We want something soft around the widest part of a drum microphone's grille, so that drum shells, stands and case walls meet that first and not the plated metal. It sits in a groove in a brass band: floor 41.2 mm across, 2.6 mm wide, with lips 42 mm across on both sides. It has to go on by hand, stay on without glue so that it can be replaced, and stand clear of the lips. Don't take the microphone over 50 mm across. Expect stick hits, sweat, stage heat and years of sitting stretched. 20,000 a year.

A plain rubber ring held by its own stretch does this without glue. I mould the bore at 40.4 mm, so on the 41.2 mm floor it is stretched by 2 percent. Passing over the 42 mm lip takes 4 percent, easy by hand.

The ring fills the groove's 2.6 mm width, so it can't rock. It is 43 mm across as moulded. Stretching moves the outside too: with the rubber's volume and width kept, the radius becomes √(21.5² + 20.6² − 20.2²) = 21.9 mm. Fitted, it is about 43.8 mm across and stands 0.9 mm clear of the lips.

The outer edges are rounded to 0.6 mm so they don't catch and peel the ring out. The inner edges stay square to fill the groove.

EPDM keeps its stretch well and resists sweat, heat and light. The section is simple and open, which suits compression moulding.

The model, in CadQuery:

```python
"""Bumper. It has its free bore, and is stretched into the band's groove."""

import cadquery as cq

GROOVE_R = 20.6
BUMPER_W = 2.6
BUMPER_R = 21.5
BUMPER_STRETCH = 0.4

bore_r = GROOVE_R - BUMPER_STRETCH
bumper = (
    cq.Workplane("XY")
    .cylinder(BUMPER_W, BUMPER_R)
    .edges("%CIRCLE")
    .fillet(0.6)
    .faces(">Z")
    .workplane(origin=(0, 0, 0))
    .hole(2 * bore_r)
)

result = bumper
```
